This is the large outer cover on the left side of a salon bed. It hides a flat plywood wall and carries a light. Coordinates in mm: x from the head end, z from the floor, depth outward from the wall.

- The wall begins at x = 539. Its top edge is an arch through (598, 645), (1075, 709), (1437, 640), (1584, 487) and (1654, 219). The cover follows it, runs on along the same arch through (385, 570) to x = 260, with no wall behind it there, and ends at z = 100 so that the floor can be mopped.
- Five posts, 40 × 50 mm, support it from behind, 59.5 deep, at (850, 615), (1120, 635), (1395, 574), (450, 125) and (1470, 125). They are glued to it; the first three are screwed to the wall, the last two to the frame from below.
- A light strip, 13 wide and 6 thick, forms a half circle of radius 340 about (1036, 100). Two 3 mm leads go inward at (1364, 188), its own and one that runs on to the other side's light.
- A flat 68 mm badge sits at (752, 588).

It may stand 75 mm off the wall. Knees and trolleys knock it. 600 a year.

A 1.4 m panel with an open back, 600 times a year, is work for vacuum forming: one simple mould, where an injection tool this size would cost many times more. Gloss ABS takes knocks. Forming stretches the sheet by about an eighth, so it starts at 4 mm to leave 3.5 mm on average.

The face stands 63 mm off the wall, so its inside lies on the posts at 59.5 mm. The sides lean inward all the way, slowly near the wall and then in a broad curve, 41 mm in all under the arch. The nose at the head end sweeps back along an arc. So the shell leaves the mould without undercuts.

The light lies in a formed groove, 5 mm deep with an 18 mm floor. Its rounded lips let the sheet flow in without thinning at a sharp edge. An 8 mm hole in the groove takes both leads, 6 mm side by side. A scoop, 15 mm deep, runs from (622, 485) down to the lower edge.

The rim is trimmed to stand 0.3 mm off the wall.

The part in CadQuery (millimetres):

```python
"""Left shell. Y is the height above the floor and Z the depth off the wall; X runs toward the head end, so it is minus the brief's x."""

import math
import cadquery as cq

LENGTH, WIDTH, HEIGHT = 1866, 770, 920
SKIRT_Z = 100  # lower edge of the side shells
WALL_Y, BOARD_T = 310, 12  # inner face and thickness of the side boards
SHELL_Y, SHELL_T = WALL_Y + BOARD_T, 3.5
SHELL_DEPTH = WIDTH / 2 - SHELL_Y
SHELL_NOSE, SHELL_CORNER, NOSE_R, NOSE_SUNK = 258, 30, 205, 138  # the nose is an arc, struck from that far inside the rim
ARCH_LINE = [(200, 505), (385, 570), (598, 645), (752, 680), (912, 702), (1075, 709), (1207, 701), (1342, 676), (1437, 640), (1517, 581), (1584, 487), (1631, 358), (1654, 219), (1658, 100), (1657, 40)]
SHELL_EDGE = [(-8, -0.5), (3, 0.2), (15, 1), (27, 2), (37, 4), (45, 8), (51, 15), (56, 23), (60, 31), (63, 41)]  # depth, and how far the arch is drawn in there
LIGHT_X, LIGHT_R, LIGHT_W, LIGHT_DEEP = 1036, 340, 13, 5
SCOOP_TOP, SCOOP_LEAN, SCOOP_W, SCOOP_DEEP = (622, 485), 12, 72, 15
Z = cq.Vector(0, 0, 1)


def arch_points(inset, count=30):
    """Points at even steps along the side's arch, drawn in by inset."""
    line = cq.Edge.makeSpline([cq.Vector(*p) for p in ARCH_LINE])
    return [line.positionAt(k / (count - 1)) + line.tangentAt(k / (count - 1)).cross(Z) * inset for k in range(count)]


def shell_section(k, wall):
    """The shell's outline at row k of SHELL_EDGE; with a wall, that of the room inside."""
    before, (depth, inset), after = SHELL_EDGE[max(k - 1, 0)], SHELL_EDGE[k], SHELL_EDGE[min(k + 1, len(SHELL_EDGE) - 1)]
    slope, drop = (after[1] - before[1]) / (after[0] - before[0]), wall * k / (len(SHELL_EDGE) - 1)
    line = cq.Edge.makeSpline(arch_points(inset + wall * math.hypot(1, slope) - drop * slope))
    nose = SHELL_NOSE + math.sqrt(NOSE_R**2 - NOSE_SUNK**2) - math.sqrt((NOSE_R - wall) ** 2 - (NOSE_SUNK + depth - drop) ** 2)
    corner, start = SHELL_CORNER - wall, 0.1
    for _ in range(6):  # where the corner's arc meets the arch
        centre = line.positionAt(start) + line.tangentAt(start).cross(Z) * corner
        start += (nose + corner - centre.x) / line.Length() / line.tangentAt(start).x
    top = [line.positionAt(start + (1 - start) * n / 29) for n in range(30)]
    middle = centre + ((top[0] - centre).normalized() - cq.Vector(1, 0, 0)).normalized() * corner
    return (
        cq.Workplane("XY", origin=(0, 0, depth - drop))
        .spline([(p.x, p.y) for p in top])
        .lineTo(top[-1].x, 0)
        .lineTo(nose, 0)
        .lineTo(nose, centre.y)
        .threePointArc((middle.x, middle.y), (top[0].x, top[0].y))
        .close()
        .val()
    )


def hollow_profile(middle, floor, mouth, deep, lip, foot, wall):
    """A hollow in the shell's face, seen across, with rounded lips and feet; with a wall, the same on the inside."""
    face, grow = SHELL_DEPTH - wall, wall * math.tan(math.atan2(deep, (mouth - floor) / 2) / 2)
    half = [(floor / 2 + grow, face - deep), (mouth / 2 + grow, face), (mouth / 2 + lip + 2, face), (mouth / 2 + lip + 2, face + 5)]
    points = [(middle + u, v) for u, v in half] + [(middle - u, v) for u, v in half[::-1]]
    return (
        cq.Sketch()
        .polygon(points + points[:1])
        .vertices("(>>Y[1]) and (not <X) and (not >X)")
        .fillet(lip - wall)
        .reset()
        .vertices("<Y")
        .fillet(foot + wall)
        .reset()
    )


def shell_body(wall):
    """The right shell, solid and untrimmed; with a wall, the room inside. X along the bed, Y up, Z outward."""
    body = cq.Workplane(obj=cq.Solid.makeLoft([shell_section(k, wall) for k in range(len(SHELL_EDGE))]))

    # bed of the light strip
    light = (
        cq.Workplane("XZ", origin=(LIGHT_X, SKIRT_Z, 0))
        .placeSketch(hollow_profile(LIGHT_R, LIGHT_W + 5, LIGHT_W + 17, LIGHT_DEEP, 12, 6, wall))
        .revolve(360, (0, 0, 0), (0, 1, 0))
    )

    lean = math.radians(SCOOP_LEAN)
    across = cq.Plane(
        origin=(*SCOOP_TOP, 0),
        xDir=(math.cos(lean), -math.sin(lean), 0),
        normal=(-math.sin(lean), -math.cos(lean), 0),
    )
    profile = hollow_profile(0, SCOOP_W, SCOOP_W + 36, SCOOP_DEEP, 20, 8, wall)
    half = profile.copy().push([(LENGTH / 2, HEIGHT / 2)]).rect(LENGTH, HEIGHT, mode="i").reset()
    scoop_top = cq.Workplane(across).placeSketch(half).revolve(180, (0, 0, 0), (0, 1, 0))  # the scoop's round top
    scoop = cq.Workplane(across).placeSketch(profile).extrude(SCOOP_TOP[1] - 40)
    return body.cut(light).cut(scoop_top).cut(scoop)


LIGHT_HOLE = (LIGHT_X + LIGHT_R * math.cos(math.radians(15)), SKIRT_Z + LIGHT_R * math.sin(math.radians(15)))

# the rim stands just off the side board
room = cq.Workplane("XY").box(LENGTH, HEIGHT, WIDTH, centered=False).translate((SHELL_NOSE + 2, SKIRT_Z, 0.3))
shell_blank = shell_body(0).cut(shell_body(SHELL_T)).intersect(room)

# for the light's leads
light_hole = (
    cq.Workplane("XY", origin=(0, 0, SHELL_DEPTH - LIGHT_DEEP))
    .center(-LIGHT_HOLE[0], LIGHT_HOLE[1])
    .circle(8 / 2)
    .extrude(-(SHELL_T + 1))
)

result = shell_blank.mirror("YZ").cut(light_hole)
```
